Design the holder that carries a steel nut into strut channel, turns it a quarter turn and keeps it there until an M10 bolt is started.

Datum: bolt axis and channel face. The mouth is 22.2 mm wide; the lips end 7 mm behind the face.

The nut is 34.9 mm long, 6 mm thick and 19.2 mm wide, with edges crowned by 0.3 mm. Pressed home, its front sits 7.3 mm behind the face, its tooth tips 0.3 mm deeper. Two back notches, centred 9.2 mm either side of the axis along the nut, measure 4.4 (lengthwise) x 2.4 x 0.8 mm deep. The bolt pulls the nut 1.1 mm forward.

Pinch the lips against the teeth, to resist 2 N of sliding. Stay within 18 mm behind the face and 50 x 41.3 mm on it, with at most 1 mm under the bracket. Dry indoor use; 500,000 a year.

Springs, nut cage and finger grip can all be one PA6 moulding, drawn along the bolt axis with two slides for the nut's window. PA6 takes the repeated bending when moist.

The flange is 45 x 34 x 0.8 mm. Two arches in its long edges rise 2 mm. With the teeth on the lips the flange stands 7.6 - 7 = 0.6 mm off the face, so the arches are pressed 1.4 mm. Two 20 mm ribs drop into the mouth after the turn.

The 21.5 mm boss pivots in the mouth. Its window is 19.4 mm wide at mid-height and follows the nut's crowned edges, so the cheeks drive the nut without gripping it. Two pads, 2 mm wide, catch the notches and centre the thread. Two slit, arched sills press the nut onto them and leave 1.3 mm of forward travel, more than the 1.1 needed. The slits' sharp points need checking for cracks.

The model, in CadQuery:

```python
"""Retainer.

The origin lies on the bolt axis, on the flange's bracket side; Z points into the channel.
Pressed home, the channel face is at Z = FLANGE_T, 0.8 mm above the origin.
"""

from math import radians, tan
import cadquery as cq

MOUTH = 22.2
LIP_DEPTH = 7
LIP_PLAY = 0.3
NUT_W = 19.2
NUT_T = 6
NUT_CROWN = 0.3
NOTCH_DEPTH = 0.8
DRAFT, FINE_DRAFT, SHUT_OFF = 1, 0.5, 3
FLANGE_L, FLANGE_W, FLANGE_T, FLANGE_R = 45, 34, 0.8, 3.5
ARCH_SPAN, ARCH_W, ARCH_RISE = 20, 4.7, 2
RIB_X, RIB_L, RIB_W, RIB_H, RIB_R, RIB_END_R = 21, 20, 1, 1.3, 0.25, 0.8
PIP_X, PIP_D = 21.4, 2
BOSS_D, BORE_D = 21.5, 17.5  # turns in the strut's mouth
LUG_W, LUG_Y, ROOT_R = 5.8, 10.6, 0.2
RING_BORE, RING_T, RING_GAP = 14.5, 1.5, 0.2
PAD_W = 2
PAD_Y, PAD_RAMP = 9, 5
EJECTORS, EJECTOR_CIRCLE, EJECTOR_D, EJECTOR_DEPTH = 4, 17.7, 3.8, 0.1
WINDOW_W, CORNER_R = NUT_W + 0.2, 0.3
FLARE_Y, FLARE = 3.8, 20  # a small lead-in blunts the cheeks' edges so that they fill
NUT_TRAVEL, SILL_T = 1.3, 0.9  # the teeth meet the lips after 0.6 and are sunk to their roots after 1.1
SILL_R, SILL_RISE = 17, 1.6  # as moulded; the nut holds the crowns 0.2 down
SLIT_W, SLIT_TAPER = NUT_W, 15
SLIT_Y, SLIT_H = 3, 0.7
NUT_Z = FLANGE_T + LIP_DEPTH + LIP_PLAY
SILL_Z = NUT_Z - NUT_TRAVEL
SLIT_Z = SILL_Z - SILL_T - SLIT_H
PAD_Z = NUT_Z + NUT_T - NOTCH_DEPTH
RING_Z = NUT_Z + NUT_T + RING_GAP
HEIGHT = RING_Z + RING_T


def bows(z):
    """The two blocks under the arcs that spring from height z in the flange's long edges."""
    half = ARCH_SPAN / 2
    foot = z - FLANGE_T
    profile = (
        cq.Workplane("XZ", origin=(0, ARCH_W - FLANGE_W / 2, FLANGE_T))
        .transformed(rotate=(SHUT_OFF, 0, 0))
        .moveTo(-half, foot)
        .threePointArc((0, foot + ARCH_RISE), (half, foot))
        .lineTo(half, -ARCH_RISE)
        .lineTo(-half, -ARCH_RISE)
        .close()
        .val()
    )
    block = cq.Solid.extrudeLinear(profile, [], cq.Vector(0, -2 * ARCH_W, 0))
    return cq.Workplane(obj=block).mirror("XZ", union=True)


def window():
    """The nut's way through the boss: the cheeks follow its crowned edges and flare at both mouths."""
    outlines = []
    for y in (0, FLARE_Y, FLANGE_W):
        draft, flare = y * tan(radians(FINE_DRAFT)), max(y - FLARE_Y, 0) * tan(radians(FLARE))
        side, floor, roof = WINDOW_W / 2 + draft + flare, SILL_Z - draft, RING_Z + draft
        corner, middle = side - NUT_CROWN, (floor + roof) / 2
        outline = (
            cq.Sketch()
            .segment((-corner, floor), (corner, floor))
            .arc((corner, floor), (side, middle), (corner, roof))
            .segment((corner, roof), (-corner, roof))
            .arc((-corner, roof), (-side, middle), (-corner, floor))
            .assemble()
            .vertices()
            .fillet(CORNER_R)
        )
        outlines.append(outline.moved(cq.Location(cq.Vector(0, 0, y))))
    return cq.Workplane("XZ").placeSketch(*outlines).loft(ruled=True).mirror("XZ", union=True)


def arch(z, taper):
    """The crown of a sill's arc over height z, drafted from the middle to both mouths."""
    reach = BOSS_D / 2
    end_r = SILL_R - reach * tan(radians(taper))
    crown = (
        cq.Workplane("XY", origin=(0, 0, z - CORNER_R))
        .rect(FLANGE_W, FLANGE_W)
        .extrude(2 * SILL_RISE)
    )
    return (
        cq.Workplane("XY", origin=(0, 0, z + SILL_RISE - SILL_R))
        .polyline([(0, -reach), (end_r, -reach), (SILL_R, 0), (end_r, reach), (0, reach)])
        .close()
        .revolve(360, (0, 0, 0), (0, 1, 0))
        .intersect(crown)
    )


def openings():
    """The window less two arched sills and two pads, and the slits that let the sills spring."""
    # The slits run out to fine points at the cheeks
    tip = SLIT_W / 2
    root = tip - SLIT_H / tan(radians(SLIT_TAPER))
    slits = (
        cq.Workplane("XZ", origin=(0, -SLIT_Y, 0))
        .polyline([(-root, SLIT_Z), (root, SLIT_Z), (tip, SLIT_Z + SLIT_H), (-tip, SLIT_Z + SLIT_H)])
        .close()
        .extrude(BOSS_D / 2)
        .mirror("XZ", union=True)
    )

    # The nut rides on the sills alone: they press it onto the pads and give way to the bolt
    gaps = (
        window()
        .cut(arch(SILL_Z, FINE_DRAFT))
        .union(slits)
        .union(arch(SILL_Z - SILL_T, -FINE_DRAFT))
    )

    # The pads under the end ring snap into the nut's notches: a ramp outside, a square catch at the bore
    pads = (
        cq.Workplane("YZ")
        .polyline([(-PAD_Y, PAD_Z), (PAD_Y, PAD_Z), (PAD_Y + PAD_RAMP, HEIGHT), (-PAD_Y - PAD_RAMP, HEIGHT)])
        .close()
        .extrude(PAD_W / 2, both=True)
    )
    return gaps.cut(pads)


# Flange, with two arched leaf springs that pull the teeth against the strut's lips
outline = cq.Workplane("XY").rect(FLANGE_L, FLANGE_W).extrude(HEIGHT).edges("|Z").fillet(FLANGE_R)
retainer = (
    cq.Workplane("XY")
    .rect(FLANGE_L, FLANGE_W)
    .extrude(FLANGE_T)
    .union(bows(FLANGE_T))
    .cut(bows(0))
    .intersect(outline)
)

# Ribs that drop into the strut's mouth after the quarter turn, each with an ejector pip
ribs = (
    cq.Workplane("XY", origin=(0, 0, FLANGE_T))
    .pushPoints([(RIB_X, 0), (-RIB_X, 0)])
    .rect(RIB_W, RIB_L)
    .extrude(RIB_H, taper=DRAFT)
    .edges(">Z and |X")
    .fillet(RIB_END_R)
    .edges(">Z and |Y")
    .fillet(RIB_R)
)
pips = (
    cq.Workplane("XY", origin=(0, 0, FLANGE_T))
    .pushPoints([(PIP_X, 0), (-PIP_X, 0)])
    .circle(PIP_D / 2)
    .extrude(RIB_H + EJECTOR_DEPTH, taper=DRAFT)
)
retainer = retainer.union(ribs).union(pips)

# Boss; the two lugs at its foot end the turn in a channel too wide for the nut's corners
boss = (
    cq.Workplane("XY", origin=(0, 0, FLANGE_T))
    .circle(BOSS_D / 2)
    .extrude(HEIGHT - FLANGE_T, taper=FINE_DRAFT)
)
lug = (
    cq.Workplane("XY", origin=(0, 0, FLANGE_T))
    .rect(LUG_W, LUG_Y, centered=False)
    .extrude(SLIT_Z - FLANGE_T, taper=FINE_DRAFT)
)
retainer = (
    retainer.union(boss)
    .union(lug)
    .union(lug.rotate((0, 0, 0), (0, 0, 1), 180))
    .edges(cq.selectors.BoxSelector(
        (-MOUTH / 2, -MOUTH / 2, FLANGE_T - 0.01), (MOUTH / 2, MOUTH / 2, FLANGE_T + 0.01)
    ))
    .fillet(ROOT_R)
)

# Cross window, with its sills and pads
retainer = retainer.cut(openings())

# Bolt passage through the boss and the end ring
bore = cq.Workplane("XY").circle(BORE_D / 2).extrude(NUT_Z + NUT_T / 2, taper=FINE_DRAFT)
ring_bore = cq.Solid.makeCone(
    RING_BORE / 2,
    RING_BORE / 2 - 2 * RING_T * tan(radians(DRAFT)),
    2 * RING_T,
    cq.Vector(0, 0, HEIGHT),
    cq.Vector(0, 0, -1),
)
retainer = retainer.cut(bore).cut(cq.Workplane(obj=ring_bore))

# Ejector seats on the end ring
seats = (
    cq.Workplane("XY", origin=(0, 0, HEIGHT))
    .polarArray(EJECTOR_CIRCLE / 2, 0, 360, EJECTORS)
    .circle(EJECTOR_D / 2)
    .extrude(-EJECTOR_DEPTH)
)
result = retainer.cut(seats)
```
